Top floor of a patrol robot's steel tower, carrying about 5 kg. Origin at the tower's centre, x left, y rear.

- Below: a square of 10 mm rails on centre lines ±142.5; M5 threads at (±90, ±142.5).
- On top, all M4: router (106 and 194, −60); switch (±62, −78); amplifier and driver (±56 and ±124, 42); side cameras (±172, 18 and 38); rear camera (±10, 124); screen (±35, −114); three mast legs at 90°, 210° and 330° from x, each with two screws 28 apart at 45 from the centre.
- Body mounts stand on it at (±248, ±16), with 4.8 screws from below that need 0.9 of adjustment.
- Cable bundles of 30 at (±102, 100).

The body's inside lies 277 to the sides and 258 fore and aft. Warm air must rise past the edge. Someone may push the screen with 40 N, 104 above. 120 a year.

Twenty-two M4 screws come from above, and nobody wants to hold nuts under a deck in a tower. So the plate itself is tapped, and 6 mm gives each thread one and a half diameters. Aluminium 5052 keeps weight down at this height. It is cut by laser, then drilled and tapped.

The push on the screen makes 4.2 N m at its foot. Over 100 mm of width that is about 7 MPa, so bending doesn't matter.

The outline has twelve corners. It reaches 259 to the sides to stand under the body mounts, but only 166 fore and aft, which leaves some 90 mm open for the air. The rail screws get 5.5 holes. The mounts' holes are 6.6 round 4.8 screws, which gives the 0.9 of adjustment. Two 40 mm holes take rubber grommets for the cables. There is also a 50 mm hole in the centre.

The model, in build123d:

```python
"""Upper deck."""

from build123d import *

DECK_Z, DECK_T = (408, 768, 1118), 6    # aluminium, which keeps the centre of mass low
CAMERA_OFF = 28
CLEAR = {3: 3.4, 4: 4.5, 5: 5.5, 6: 6.6, 8: 9}


def grid(dx, dy, x=0, y=0):
    return [(x + i * dx / 2, y + j * dy / 2) for i in ((-1, 1) if dx else (0,)) for j in ((-1, 1) if dy else (0,))]


def on_plane(place, spots):
    return [tuple((place * Pos(x, y)).position)[:2] for x, y in spots]


def plate(outline, t, corner=0, holes=(), windows=()):
    """A flat piece: its outline, round holes as (spots, diameter), and windows."""
    with BuildPart() as part:
        with BuildSketch() as sketch:
            add(outline)
            if corner:
                fillet(sketch.vertices(), corner)
            for spots, d in holes:
                with Locations(*spots):
                    Circle(d / 2, mode=Mode.SUBTRACT)
            for window in windows:
                add(window, mode=Mode.SUBTRACT)
        extrude(amount=t)
    return part.part


def quartered(points):
    """An outline that is symmetric both ways, from its corners at +x, +y."""
    half = [(x, -y) for x, y in points[::-1]] + points
    return Polygon(*half, *[(-x, -y) for x, y in half], align=None)


POST_AT = 142.5
RAIL_HOLES = 180
MOUNT_X, MOUNT_PITCH, MOUNT_HOLE = (268, 266, 248), 32, 6.6    # oversize holes, by which the front shell is set


def mount_screws(level):
    return [spot for side in (1, -1) for spot in grid(0, MOUNT_PITCH, side * MOUNT_X[level])]


END_RAIL_SCREWS = grid(RAIL_HOLES, 2 * POST_AT)
GROMMETS = (grid(350, 0, 0, -60), *[grid(204, 0, 0, 100)] * 2)    # in each deck
GROMMET_HOLE = 40
STANDOFF = 8
UNITS = {"Wheel driver": (0, (-52, -74), 0, (126, 97, 31), 70, ("right", "bus", "precharge", "minus", "plus", "safe", "left")),
         "Converter": (0, (80, -80), 0, (62, 74, 32), 0, ("enable", "minus", "plus", "computer", "sensors")),
         "Drive contactor": (0, (30, 10), 90, (44, 44, 52), 0, ("out", "coil", "mirror", "in")),
         "Charge contactor": (0, (92, 10), 90, (44, 44, 52), 0, ("out", "coil", "in")),
         "Charge diode": (0, (156, 25), 90, (70, 40, 26), 0, ("in", "out")),
         "Safety relay": (0, (197, 30), 90, (100, 23, 75), 0, ("driver", "mirror", "board", "stop")),
         "Fuse block": (0, (28, 102), 0, (70, 28, 22), 0, ("battery", "board", "drive", "converter", "charge")),
         "Minus bar": (0, (45, 64), 0, (66, 20, 16), 0, ("battery", "board", "drive", "converter", "charge")),
         "Computer": (1, (0, -54), 0, (206, 136, 72), 100, ("sensors", "audio", "board", "bus", "depth", "scanner", "supply", "network", "disk", "screen", "inertial")),
         "Inertial sensor": (1, (108, 48), 0, (26, 36, 16), 0, ("link",)),
         "Router": (2, (150, -60), 0, (76, 70, 26), 0, ("link",)),
         "Network switch": (2, (0, -78), 0, (112, 42, 26), 0, ("supply", "right", "rear", "zoom", "computer", "front", "left", "router")),
         "Amplifier": (2, (-90, 42), 0, (56, 44, 20), 0, ("link", "right", "left", "microphone")),
         "Head driver": (2, (90, 42), 0, (56, 44, 18), 0, ("pan", "tilt", "link"))}
BOARDS = {"Power board": (0, (-82, 34), (160, 80), 18, ("right brake", "left brake", "drive coil", "charge coil", "converter", "front floor", "link", "precharge",
                                                        "rear floor", "pack", "relay", "dock", "key", "minus", "plus")),
          "Sensor board": (1, (0, 80), (110, 80), 15, ("right light", "left light", "front sonar", "rear sonar", "air", "switch",
                                                       "beacon", "right fan", "left fan", "head", "link", "supply"))}
CAMERA_FOOT = grid(0, 20, -38)
CAMERA_PLACES = [Pos(210, CAMERA_OFF), Pos(-210, CAMERA_OFF) * Rot(0, 0, 180), Pos(0, 162) * Rot(0, 0, 90)]    # front faces of the brackets
SCREEN_FOOT = grid(70, 0, 0, -114)
LEG_R = 60
LEG_TURNS = (90, 210, 330)
LEG_LOW = grid(0, 28, LEG_R - 15)


def unit_place(name):
    deck, at, turn = UNITS[name][:3]
    return Pos(*at, DECK_Z[deck] + DECK_T) * Rot(0, 0, turn)


def unit_screws(name):
    return grid(UNITS[name][3][0] + 12, UNITS[name][4])


def board_screws(name):
    w, d = BOARDS[name][2]
    return grid(w - 10, d - 10)


def board_place(name):
    return Pos(*BOARDS[name][1], DECK_Z[BOARDS[name][0]] + DECK_T + STANDOFF)


def deck(level, outline, holes, windows=()):
    tapped = [spot for name in UNITS if UNITS[name][0] == level for spot in on_plane(unit_place(name), unit_screws(name))]
    small = [spot for name in BOARDS if BOARDS[name][0] == level for spot in on_plane(board_place(name), board_screws(name))]
    return plate(quartered(outline), DECK_T, 6, [(tapped, 4), (GROMMETS[level], GROMMET_HOLE), *[(small, 3)] * bool(small), *holes], windows)


def leg_spots(spots):
    return [spot for turn in LEG_TURNS for spot in on_plane(Rot(0, 0, turn), spots)]


feet = [spot for place in CAMERA_PLACES for spot in on_plane(place, CAMERA_FOOT)]

result = deck(2, [(MOUNT_X[2] + 11, 48), (210, 105), (125, 166)], [(END_RAIL_SCREWS, CLEAR[5]), (mount_screws(2), MOUNT_HOLE),
                                                                (feet + SCREEN_FOOT + leg_spots(LEG_LOW), 4), ([(0, 0)], 50)])
```
